We need the core of a small robot's base: it holds the battery low and seats about 5 kg of electronics above the motors. 60 a year, dry indoor use.

Datum: x from the centreline, y from mid-length, z from the floor.

- Battery: 128 wide, 128 high, 390 long, 10.5 kg, underside at z 35; slides out along +y.
- End walls at y ±247, side walls at x ±287.
- Motors start at x ±73, below the electronics.
- Pivot spigots, 22 mm, at y 120, z 118, both sides of the battery.
- Each drive unit hangs on a rocker, whose two rubber buffers, 15 mm across, stop against the underside of the electronics seat at (±169,5) and (±169,190). Nuts and openings keep clear of them.
- Electronics seat at z 165. M4 at (±144,−122), (±144,−230), (−141,−55), (−141,87), (−251,−55), (−251,87), (−149,111), (−149,209), (94,230), (166,230), (84,198), (156,198), (152,116), (152,176), (100,116), (100,176), (−217,−84), (−271,−84), (210,±85), (120,±40).
- Battery straps: M5 at (±92,±85).
- Lead grommets, 25 mm: (±128,−96), (−96,190), (128,80).

Air must rise past the electronics.

One folded sheet can do both jobs: a well for the battery, with a shelf on each side for the electronics. It is 3 mm S235, laser-cut and bent four times, then welded to the walls around it.

The well is 134 mm wide inside, which leaves the battery 3 mm on each side. Its outer faces are at x ±70, so the motors also keep 3 mm. The well floor is at z 35 and the shelves at z 165, 2 mm above the battery's top. The sheet is 494 mm long and fills the space between the end walls.

Every fixing hole is sized for a pressed-in nut, 5.4 mm for M4 and 6.4 mm for M5, because nobody can hold a loose nut among the motors. The 22.2 mm pivot holes give the spigots 0.2 mm of play for lining up before welding. Two 44 x 110 mm openings near the outer edges let air rise. Lead holes, four slots and two windows are cut as well.

CAD program (build123d, mm):

```python
"""Chassis tray. A well for the battery between two shelves."""

from build123d import *

SIDES = (-1, 1)  # left and right
CLINCH = {4: (5.4, 7.9, 2), 5: (6.4, 8.7, 2), 6: (8.7, 11, 4)}  # self-clinching nuts: hole, body, height
SHEET = 3
BOX_X, BOX_Y = 287, 247  # inside of the side frames and bulkheads
FLOOR_Z, SHELF_Z, WELL_X = 35, 165, 67
GROMMET_HOLE = 25
SHELF_HOLES = [(s * 128, -96) for s in SIDES] + [(-96, 190), (128, 80)]  # to the motors, and to the tail
STRAP_Y = (-85, 85)
STRAP_SCREW_X = 92
STRAP_SCREWS = [(s * STRAP_SCREW_X, y) for y in STRAP_Y for s in SIDES]
DIN_X = 210
DIN_SCREW_Y = 85
DRIVER_AT, DRIVER_HOLES = [(s * 144, -176) for s in SIDES], [(0, s * 54) for s in SIDES]
COMPUTER_AT, COMPUTER_HOLES = (-196, 16), [(a * 55, b * 71) for a in SIDES for b in SIDES]
ROUTER_AT, ROUTER_HOLES = (-149, 160), [(0, s * 49) for s in SIDES]
FUSE_AT, CHARGE_FUSE_AT, FUSE_HOLES = (130, 230), (120, 198), [(s * 36, 0) for s in SIDES]  # their nuts stand clear of the rocker's rear buffer
CONTACTOR_AT, CHARGE_CONTACTOR_AT, CONTACTOR_HOLES = (152, 146), (100, 146), [(0, s * 30) for s in SIDES]
SOUNDER_AT, SOUNDER_HOLES = (-244, -84), [(s * 27, 0) for s in SIDES]
SHELF_SCREWS = [(x + u, y + v) for (x, y), holes in [*((at, DRIVER_HOLES) for at in DRIVER_AT), (COMPUTER_AT, COMPUTER_HOLES), (ROUTER_AT, ROUTER_HOLES), (FUSE_AT, FUSE_HOLES),
                                                     (CHARGE_FUSE_AT, FUSE_HOLES), (CONTACTOR_AT, CONTACTOR_HOLES), (CHARGE_CONTACTOR_AT, CONTACTOR_HOLES),
                                                     (SOUNDER_AT, SOUNDER_HOLES)] for u, v in holes]
DIN_SCREWS = [(DIN_X, s * DIN_SCREW_Y) for s in SIDES]
DUCT_AT = (120, 0)
DUCT_HOLES = [(0, s * 40) for s in SIDES]
DUCT_SCREWS = [(DUCT_AT[0] + u, DUCT_AT[1] + v) for u, v in DUCT_HOLES]
PIVOT_Y = 120
PIVOT_Z = 118
BOSS_SPIGOT = 22
BOSS_PLAY = 0.2


def strip(points, t, r=None):
    """Section of sheet t thick whose middle runs through the points, bent to the inside radius r (t, if left out)."""
    r, points = r or t, [Vector(p) for p in points]
    ways = [(b - a).normalized() for a, b in zip(points, points[1:])]
    lefts = [Vector(-w.Y, w.X) for w in ways]
    mitres = [(a + b) * (t / 2 / (1 + a.dot(b))) for a, b in zip([lefts[0], *lefts], [*lefts, lefts[-1]])]
    with BuildSketch() as section:
        Polygon(*[p - m for p, m in zip(points, mitres)], *[p + m for p, m in zip(points, mitres)][::-1], align=None)
        for p, m, a, b in zip(points[1:], mitres[1:], ways, ways[1:]):
            inward = m if a.cross(b).Z > 0 else -m
            fillet(section.vertices().sort_by_distance(p - inward)[0], r + t)
            fillet(section.vertices().sort_by_distance(p + inward)[0], r)
    return section.sketch


def both_sides(half):
    """The corners of a right half, followed by those of the left."""
    return half + [(-c[0], *c[1:]) for c in reversed(half) if c[0]]


def level(z):
    return Plane.XY.offset(z)


wall, floor, shelf = WELL_X + SHEET / 2, FLOOR_Z - SHEET / 2, SHELF_Z - SHEET / 2
with BuildPart() as tray:
    with BuildSketch(Plane.XZ):
        add(strip(both_sides([(wall, floor), (wall, shelf), (BOX_X, shelf)])[3:] + [(wall, floor), (wall, shelf), (BOX_X, shelf)], SHEET))
    extrude(amount=BOX_Y, both=True)
    with BuildSketch(Plane.YZ):
        with Locations((PIVOT_Y, PIVOT_Z)):
            Circle((BOSS_SPIGOT + BOSS_PLAY) / 2)
        with Locations((-90, 100)):
            RectangleRounded(160, 70, 15)
    extrude(amount=WELL_X + SHEET, both=True, mode=Mode.SUBTRACT)
    with BuildSketch(level(SHELF_Z)):
        with Locations(*SHELF_SCREWS, *DIN_SCREWS, *DUCT_SCREWS):
            Circle(CLINCH[4][0] / 2)
        with Locations(*STRAP_SCREWS):
            Circle(CLINCH[5][0] / 2)
        with Locations(*SHELF_HOLES):
            Circle(GROMMET_HOLE / 2)
        with Locations(*[(s * 253, -175) for s in SIDES]):
            RectangleRounded(44, 110, 15)  # air rises through these
        with Locations(*[(s * 235, y) for s in SIDES for y in (141, 222)]):
            SlotOverall(80, 30)
    extrude(amount=-SHEET, mode=Mode.SUBTRACT)

result = tray.part
```
